An outdoor carrier needs a place for its stop button, start button and battery isolator that can be reached with any body on the deck. They go below the deck's rear rail, a 40 mm square steel tube, near its right end, and face rearward. Nothing may stand out beyond the rail's rear face or its end. The buttons have 22 mm necks. The stop button stands 32 mm proud, and the contact blocks behind are 36 mm wide. The isolator has a 25 mm neck with two flats 23 mm apart, a body 56 mm across behind the panel, and a handle 30 mm proud. Allow for a 500 N blow on a button. We build 50 vehicles a year.

The stop button's 32 mm decides the layout. I hang an upright panel from the rail and set its face 33 mm ahead of the rail's rear face, so the button ends 1 mm inside the outline.

It is one piece of 3 mm S235 sheet, laser cut and bent once. The 32 mm top flange lies under the rail and is welded to it. The panel is 200 mm wide and drops 80 mm. With the switches 45 mm down, that covers the whole 56 mm isolator body. Spacings of 55 and 60 mm leave at least 14 mm between the bodies behind.

The buttons get 22.3 mm holes. The isolator's hole has two flats with 0.5 mm of play, so turning the handle can't turn the switch. A 500 N blow gives about 21 N m at the bend. The stop button sits 40 mm from the panel's end, so with a 45° spread about 82 mm of the bend takes it: 170 MPa, under the 235 MPa yield of S235. The lower corners are rounded to 10 mm, since people reach in here.

CAD program (build123d, mm):

```python
"""Switch bracket. z = 0 is its top face, x = 0 the back of the panel, y = 0 the middle of its width; +x is rearward, +y to the right.
The sizes named _Y count from the middle of the vehicle, where the rail ends at 550."""

from build123d import *

BRACKET_T, BRACKET_W, BRACKET_L, BRACKET_H, BRACKET_CORNER, BRACKET_Y = 3, 200, 32, 80, 10, 445
SWITCH_DROP = 45
STOP_Y, START_Y, ISOLATOR_Y, BUTTON_HOLE = 505, 450, 390, 22.3
ISOLATOR_NECK = 25
ISOLATOR_FLATS = 23
NECK_PLAY = 0.5


def bent(corners, thickness, radius):
    """The section of a bent sheet round its middle line."""
    with BuildSketch() as section:
        with BuildLine() as middle:
            FilletPolyline(*corners, radius=radius + thickness / 2)
        start = middle.wire().edges().sort_by_distance(corners[0])[0]
        across = (start % 0).cross(Vector(0, 0, 1)) * (thickness / 2)
        with BuildLine(mode=Mode.PRIVATE) as edge:
            Line(Vector(corners[0]) - across, Vector(corners[0]) + across)
        sweep(edge.line, path=middle.wire())
    return section.sketch.clean()


def isolator_neck(play=0):
    """Two flats keep the isolator from turning."""
    with BuildSketch() as neck:
        Circle((ISOLATOR_NECK + play) / 2)
        Rectangle(2 * ISOLATOR_NECK, ISOLATOR_FLATS + play, mode=Mode.INTERSECT)
    return neck.sketch


with BuildPart() as bracket:
    with BuildSketch(Plane.XZ):
        add(bent([(BRACKET_L, -BRACKET_T / 2), (BRACKET_T / 2, -BRACKET_T / 2), (BRACKET_T / 2, -BRACKET_H)], BRACKET_T, BRACKET_T))
    extrude(amount=BRACKET_W / 2, both=True)
    fillet(bracket.edges().filter_by(Axis.X).group_by(Axis.Z)[0], BRACKET_CORNER)
    with BuildSketch(Plane((0, -BRACKET_Y, -SWITCH_DROP), x_dir=(0, 0, -1), z_dir=(1, 0, 0))):
        with Locations((0, STOP_Y), (0, START_Y)):
            Circle(BUTTON_HOLE / 2)
        with Locations((0, ISOLATOR_Y)):
            add(isolator_neck(NECK_PLAY))
    extrude(amount=BRACKET_T, mode=Mode.SUBTRACT)

result = bracket.part
```
